A pin ends the swing of a robot's joint when the controller has failed to do so. It is held in an 18 mm bore, countersunk to 19 mm at its mouth, that goes through 40 mm of aluminium, and above that face it carries a rubber sleeve, 16 mm in the bore, 21 mm outside and 15 mm high, which the arm's flat side strikes from 2 mm above the face upwards. Slow overruns are left to the rubber, but one at full speed brings 124 J, and the arm may travel only 3.9 mm further before it hits other parts; the pin may be spoilt by this and must then be replaceable. Yearly need: 1,500.

The pin must absorb energy by bending, without snapping, so it needs tough steel rather than hard steel. I turn it from 42CrMo4 bar that is bought quenched and tempered, and blacken it.

To stop 124 J within 3.9 mm it has to resist with at least 32 kN. The head is 17 mm across. Struck about 7.5 mm above its root, it reaches some 700 MPa at 45 kN, which is near this steel's yield. 45 kN over 3.9 mm takes up 175 J.

The shank is 0.04 mm over its 18 mm bore and 34 mm long, with a taper at its end to start the press. A flange 21 mm across and 1 mm thick stops it at the face and carries the sleeve, which is stretched over the head by 1 mm. A flange of 2 mm would end at the very height where the arm's side begins, so an arm that sits slightly low would strike steel and not rubber. At 1 mm thick, the flange leaves 1 mm between it and the arm.

An M6 thread in the top takes a puller, but only for a pin that sits lightly. At the full 0.04 mm the bore presses with about 75 MPa on 1,800 mm², which at a friction of 0.15 holds some 20 kN, and an M6 screw of class 8.8 bears under 12 kN. A tight or bent pin is driven out from the bore's far end, where the shank stops 6 mm short.

CAD program (CadQuery, mm):

```python
"""Stop pin."""

import math
import cadquery as cq

STOP_D = 21
STOP_HEAD, STOP_FLANGE_H, STOP_SHANK, STOP_PRESS = (17, 14), 1, (18, 34), 0.04  # the pin inside the sleeve, under it and in its bore
STOP_PULLER, PITCH = (6, 8), 1  # tapped: screw, depth
DRILL_POINT = 140

flange_r, head_r, shank_r = STOP_D / 2, STOP_HEAD[0] / 2, (STOP_SHANK[0] + STOP_PRESS) / 2
top = STOP_FLANGE_H + STOP_HEAD[1]

# Corners (r, z) of the half section, with its chamfers
STOP_SECTION = [
    (0, -STOP_SHANK[1]),
    (STOP_SHANK[0] / 2 - 0.5, -STOP_SHANK[1]),
    (shank_r, 2 - STOP_SHANK[1]),
    (shank_r, -0.4), (shank_r + 0.4, 0),
    (flange_r - 0.3, 0), (flange_r, 0.3),
    (flange_r, STOP_FLANGE_H - 0.3), (flange_r - 0.3, STOP_FLANGE_H),
    (head_r + 0.4, STOP_FLANGE_H), (head_r, STOP_FLANGE_H + 0.4),
    (head_r, top - 0.8), (head_r - 0.8, top),
    (0, top),
]

pin = cq.Workplane("XZ").polyline(STOP_SECTION).close().revolve(360, (0, 0, 0), (0, 1, 0))

# Threads are drawn at their major diameter.
screw, depth = STOP_PULLER
core_r = (screw - PITCH) / 2
drilled = depth + 3 * PITCH
point = core_r / math.tan(math.radians(DRILL_POINT / 2))
puller = (
    cq.Workplane("XZ", origin=(0, 0, top))
    .polyline([
        (0, 1), (screw / 2, 1), (screw / 2, -depth), (core_r, -depth),
        (core_r, -drilled), (0, -drilled - point),
    ])
    .close()
    .revolve(360, (0, 0, 0), (0, 1, 0))
)

result = pin.cut(puller)
```
